We need a support that holds a 16 mm guide shaft, 300 mm long, along its whole length. Datum: the shaft's drive end, its centreline, and the base plate's top; y points toward the drive screw. Sizes in mm.

- Shaft centre 25 up, with M5 threads in its underside at x 75 and 225.
- Base plate: its edge is at y −8. M5 threads at x 65, 150, 283, y 15. Dowels, 5 diameter and 4 high, at x 75 and 225, y 15. M5 screws come up through it at x 30, 110, 190, 270, y 0, reaching 15 high.
- A bearing housing fills y above 13 as far as x 20.
- A guide block runs over the shaft. Its underside is 12 up, and its slot opens 80° downward from the shaft centre.

The block can pull up with 370 N and push 300 N either way, 45 up. Dust and chips. Make 20 a year.

Twenty a year suits standard 6063-T6 support profile, sawn to 300 mm and then machined. Its neck is 8 mm wide, inside the block's slot, which is 10.3 mm wide at the shaft's surface.

The profile's outer foot would pass the plate's edge, so I trim the section at y −8. The screws from below replace that foot's hold. They thread into the web above a 6 mm high channel, for 9 mm of engagement. If one took the whole outward load, it would see (370 × 8 + 300 × 45) / 8 = 2.1 kN.

The channel also takes the heads of the two shaft screws, which pass through 5.5 mm holes. The inner foot reaches 20 mm from the shaft's centreline and is 5 mm thick, with three 5.5 mm screw holes. Beside the housing it is cut back to y 12 as far as x 23, leaving 1 mm at the side.

One dowel fits a 5.02 mm round hole. The other fits a slot 7 mm long, pointing along the rail, so spacing errors can't jam it.

The part in build123d (millimetres):

```python
"""Near rail support."""

from build123d import *

CLEARANCE = {3: 3.4, 4: 4.5, 5: 5.5, 6: 6.6}
SEAT_LEAD_IN = 0.5  # chamfer at the mouths of the dowel hole and slot
PLATE_W = 102
AXIS_H = 25  # screw and guide shafts above the plate
DOWEL_SLIP = 5.02  # each rail and the housing stand on two dowels, which set them parallel
DOWEL_SLOT_L = 7  # the first dowel of each pair stands in a slot that points at the second, the second in a round hole
RAIL_L, RAIL_Y = 300, 43
SHAFT_D = 16
FOOT_W, FOOT_T = 20, 5
FOOT_TRIM = PLATE_W / 2 - RAIL_Y  # the outer foot is cut off flush with the plate
WEB_W, WEB_H = 9.25, 7.5
NECK_W, NECK_H = 4, 15
CHANNEL_MOUTH, CHANNEL_W, CHANNEL_H = 5.75, 4.75, 6  # room for the heads of the shaft screws
NOTCH_L, NOTCH_W, NOTCH_R = 23, 12, 3.5  # the inner foot gives way to the fixed housing
RAIL_PITCH = 150
RAIL_STATIONS = [(RAIL_L + side * RAIL_PITCH) / 2 for side in (-1, 1)]  # shaft screws and dowels
FOOT_HOLE_Y = 15
FOOT_SCREWS = [65, 150, 283]
FOOT_THREAD = 5
WEB_PITCH, WEB_COUNT = 80, 4  # in place of the outer foot's screws, these draw the web down from below, in line with the shaft
WEB_SCREWS = [RAIL_L / 2 + (k - (WEB_COUNT - 1) / 2) * WEB_PITCH for k in range(WEB_COUNT)]
SHAFT_THREAD = 5


def both_sides(half):
    """A symmetric outline from its half."""
    return half + [(-y, z) for y, z in reversed(half)]


SUPPORT_HALF = [(CHANNEL_W, CHANNEL_H), (CHANNEL_MOUTH, 0), (FOOT_W, 0), (FOOT_W, FOOT_T), (WEB_W, FOOT_T), (WEB_W, WEB_H), (NECK_W, NECK_H), (NECK_W, AXIS_H - SHAFT_D / 4)]

with BuildPart() as support:
    with BuildSketch(Plane.YZ):
        Polygon(*both_sides(SUPPORT_HALF), align=None)
        with Locations((0, AXIS_H)):
            Circle(SHAFT_D / 2, mode=Mode.SUBTRACT)
    extrude(amount=RAIL_L)
    split(bisect_by=Plane.XZ.offset(FOOT_TRIM), keep=Keep.BOTTOM)
    with BuildSketch() as notch:
        with Locations((NOTCH_L, NOTCH_W)):
            Rectangle(2 * NOTCH_L, FOOT_W, align=(Align.MAX, Align.MIN))
        fillet(notch.vertices(), NOTCH_R)
    extrude(amount=FOOT_T, mode=Mode.SUBTRACT)
    with Locations(*[(x, 0, AXIS_H) for x in RAIL_STATIONS]):
        Hole(CLEARANCE[SHAFT_THREAD] / 2)
    with Locations(*[(x, 0, AXIS_H) for x in WEB_SCREWS]):
        Hole(SHAFT_THREAD / 2)
    with Locations(*[(x, FOOT_HOLE_Y, FOOT_T) for x in FOOT_SCREWS]):
        Hole(CLEARANCE[FOOT_THREAD] / 2)
    with BuildSketch():
        with Locations((RAIL_STATIONS[0], FOOT_HOLE_Y)):
            SlotOverall(DOWEL_SLOT_L, DOWEL_SLIP)
        with Locations((RAIL_STATIONS[1], FOOT_HOLE_Y)):
            Circle(DOWEL_SLIP / 2)
    extrude(amount=FOOT_T, mode=Mode.SUBTRACT)
    chamfer(support.edges(Select.LAST).filter_by(Plane.XY), SEAT_LEAD_IN)

result = support.part
```
